Design the sliding jaw that carries one finger of a ring-stretching gripper; 2,400 a year. Radii are from the gripper's axis with the jaw closed, heights from the slot floor.

- Slot in hard-anodised aluminium: foot 14.5 wide and 11.5 high, neck 8 wide, open at 23, edges between foot and neck chamfered 0.5. It ends at radius 54.
- A cone of 30° half angle has radius 17.3 at the slot floor and, with the jaw closed, ends 2.5 above it. It rises 14 and drives the jaw out 8.1.
- Star arms, 6.5 wide, lie at 22.5° on either side; the star's centre fills radius 12.5.
- A fixed 3 mm pin at radius 42.5 stands 7 high. A spring, 6.2 outside, pushes a 1 mm cap against it and returns the jaw. The spring is 20 long closed and 12 open.
- Fingers: M4 with 6 mm sleeves, at radii 19.5, 29 and 38.5, seated at 23.5.

The finger pulls inwards with 150 N and the cone lifts with up to 250 N, for five million greased cycles.

The jaw rubs on a steel cone along a line only about 3 mm long when closed. I therefore choose 42CrMo4, milled, induction-hardened and then ground on the flanks, sole, shoulders and ramp.

The neck is 7.9 mm wide and the foot 11.4 high, 0.1 mm less than the slot. The foot is only 13.6 wide, so it never binds at the sides. A 0.5 mm radius strengthens the corner between them.

The nose tapers at 45° to a 2 mm radius, which leaves 0.5 mm to the star's arms. Underneath, a flat 30° ramp meets the cone.

The spring lies inside, in a 6.5 mm bore from the outer end to radius 20. A 4 mm slot in the sole runs in to radius 32, so the pin stays clear through the full travel. The finger threads' drill points stop 1.6 mm above the spring bore. Two shallow grooves across the sole hold grease.

The part in build123d (millimetres):

```python
"""Jaw."""

from math import cos, radians, sin, tan
from build123d import *

JAWS = 8
PITCH_ANGLE = 360 / JAWS
ARM_ANGLE = PITCH_ANGLE / 2  # the star's arms lie midway between the jaws
CONE_ANGLE = 30  # half angle
WEDGE = tan(radians(CONE_ANGLE))
STOP_TRAVEL = 7  # takes the jaws' stroke down to 4
EDGE = 0.3
CHAMFER = 0.5
POINT_ANGLE, REAM_SHORT = 140, 0.6  # a reamer stops short of the drill's point
G18 = 9.728  # ISO 228 G1/8
TAP_DRILL = {4: 3.3, 5: 4.2, 6: 5.0, G18: 8.8}
BODY_H = 70
LAND_H = 6
BODY_TOP = BODY_H + LAND_H
COLLAR_GAP = 16
STOP_Z = BODY_TOP + STOP_TRAVEL
STOP_FLOOR = 1.5
HEAD_H = 37
HEAD_Z = BODY_H + COLLAR_GAP
NECK_W = 8
FOOT_H = 11.5
TSLOT_DEPTH = 23
FLOOR = HEAD_H - TSLOT_DEPTH
FLOOR_Z = HEAD_Z + FLOOR
CONE_BORE = 48
HEAD_BORE = 42
PROUD = 0.5  # jaws and star stand above the head's face
ARM_W = 6.5
JAW_PLAY = 0.1  # 0.075 once the head's hard coat has grown, and 0.045 at the worst
JAW_ROOT = 0.5
GREASE_AT, GREASE_D, GREASE_DEPTH = (28, 38), 3, 0.5  # grease grooves across the sole
JAW_NECK_W, JAW_FOOT_W, JAW_FOOT_H = NECK_W - JAW_PLAY, 13.6, FOOT_H - JAW_PLAY
JAW_H = TSLOT_DEPTH + PROUD
JAW_END, NOSE_R, NOSE_GAP = 44.2, 2, 0.5
SHOULDER_CHAMFER, CHAMFER_TIP = 1, 0.2  # at the outer end; it runs out round beside the neck
RUN_OUT_AT = JAW_NECK_W / 2 + SHOULDER_CHAMFER + 2 * CHAMFER_TIP
NOSE_FLANK = ARM_W / 2 + NOSE_GAP
JAW_HOLES = (19.5, 29, 38.5)
JAW_M = 4
JAW_THREAD, JAW_DRILL, SLEEVE_DEPTH = 9.5, 11, 2
SLEEVE_D = 6  # 6 H7 seats for the fingers' centring sleeves
SPRING_BORE = 6.5
SPRING_Z = 7
PIN_SLOT_W = 4
SPRING_FLOOR, PIN_SLOT_END = 20, 34
CONE_Z = STOP_Z + STOP_FLOOR + 0.5
CONE_LAND, CONE_PLAY = 3.5, 0.1  # the rim shuts the cylinder off from the jaws' slots for the whole stroke
CONE_R = (CONE_BORE - CONE_PLAY) / 2
RAMP_FOOT = CONE_R - (FLOOR_Z - CONE_Z - CONE_LAND) * WEDGE  # where the jaw's ramp meets its sole


def polar(r, angle, across=0):
    """x, y of a point r out along angle, and across to its left."""
    a = radians(angle)
    return r * cos(a) - across * sin(a), r * sin(a) + across * cos(a)


def point_length(d):
    return d / 2 / tan(radians(POINT_ANGLE / 2))


def reamer_drill(d):
    return round(d - 0.2, 1)


def section(points):
    """Half section for a revolve about Z, from (radius, z) corners."""
    with BuildSketch(Plane.XZ) as half:
        with BuildLine():
            Polyline(*points, close=True)
        make_face()
    return half.sketch


def hole(*steps, mouth=EDGE, point=True):
    """A stepped hole from z = 0 down, as (diameter, depth) pairs, with a chamfered mouth and a drill's point."""
    first, (last, depth) = steps[0][0] / 2, steps[-1]
    points, top = [(0, 0), (first + mouth, 0)], mouth
    for d, bottom in steps:
        points += [(d / 2, -top), (d / 2, -bottom)]
        top = bottom
    points.append((0, -depth - point * point_length(last)))
    with BuildPart() as cutter:
        revolve(section(list(dict.fromkeys(points))), Axis.Z)
    return cutter.part


def side(angle, out, across=0, z=0):
    """A plane that faces outward at angle, its x up the axis."""
    return Plane((*polar(out, angle, across), z), x_dir=(0, 0, 1), z_dir=(*polar(1, angle), 0))


def tee(foot_w, foot_h, neck_w, height):
    with BuildSketch() as profile:
        Rectangle(foot_w, foot_h, align=(Align.CENTER, Align.MIN))
        Rectangle(neck_w, height, align=(Align.CENTER, Align.MIN))
    return profile.sketch


def tee_roots(profile):
    """The two corners where the neck meets the foot."""
    return profile.vertices().group_by(Axis.Y)[1].sort_by(Axis.X)[1:3]


def nose_shoulder(width):
    """The x at which the jaw's nose has grown to this width."""
    return (width / 2 + NOSE_FLANK / cos(radians(ARM_ANGLE))) / tan(radians(ARM_ANGLE))


seat = hole((SLEEVE_D, SLEEVE_DEPTH), (reamer_drill(SLEEVE_D), SLEEVE_DEPTH + REAM_SHORT), (JAW_M, JAW_THREAD), (TAP_DRILL[JAW_M], JAW_DRILL))
spring_bore = hole((SPRING_BORE, JAW_END - SPRING_FLOOR), mouth=CHAMFER, point=False)
with BuildPart() as jaw:
    with BuildSketch(Plane.YZ) as profile:
        add(tee(JAW_FOOT_W, JAW_FOOT_H, JAW_NECK_W, JAW_H))
        fillet(tee_roots(profile), JAW_ROOT)
    extrude(amount=JAW_END)
    # The round-tipped nose fits between two arms of the star
    with BuildSketch() as nose:
        Polygon((nose_shoulder(0), 0), (nose_shoulder(HEAD_BORE), -HEAD_BORE / 2), (nose_shoulder(HEAD_BORE), HEAD_BORE / 2), align=None)
        fillet(nose.vertices().sort_by(Axis.X)[0], NOSE_R)
    extrude(amount=JAW_H, mode=Mode.INTERSECT)
    chamfer(jaw.edges().group_by(Axis.Z)[-1], EDGE)
    with BuildSketch(side(0, JAW_END - SHOULDER_CHAMFER, z=JAW_FOOT_H + CHAMFER_TIP)):
        with GridLocations(0, 2 * RUN_OUT_AT + NECK_W, 1, 2):
            SlotCenterToCenter(NECK_W, 2 * CHAMFER_TIP, rotation=90)
    extrude(amount=SHOULDER_CHAMFER + CHAMFER_TIP / 2, taper=-45, mode=Mode.SUBTRACT)
    # The ramp that the cone bears on
    with BuildSketch(Plane.XZ):
        Polygon((0, 0), (RAMP_FOOT, 0), (0, RAMP_FOOT / WEDGE), align=None)
    extrude(amount=JAW_FOOT_W, both=True, mode=Mode.SUBTRACT)
    with Locations(side(0, JAW_END, z=SPRING_Z)):
        add(spring_bore, mode=Mode.SUBTRACT)
    with BuildSketch():
        SlotCenterPoint((JAW_END, 0), (PIN_SLOT_END, 0), PIN_SLOT_W)
    extrude(amount=SPRING_Z, mode=Mode.SUBTRACT)
    with BuildSketch(Plane.XZ):
        with Locations(*[(x, GREASE_DEPTH - GREASE_D / 2) for x in GREASE_AT]):
            Circle(GREASE_D / 2)
    extrude(amount=JAW_FOOT_W, both=True, mode=Mode.SUBTRACT)
    with Locations(*[(x, 0, JAW_H) for x in JAW_HOLES]):
        add(seat, mode=Mode.SUBTRACT)

result = jaw.part
```
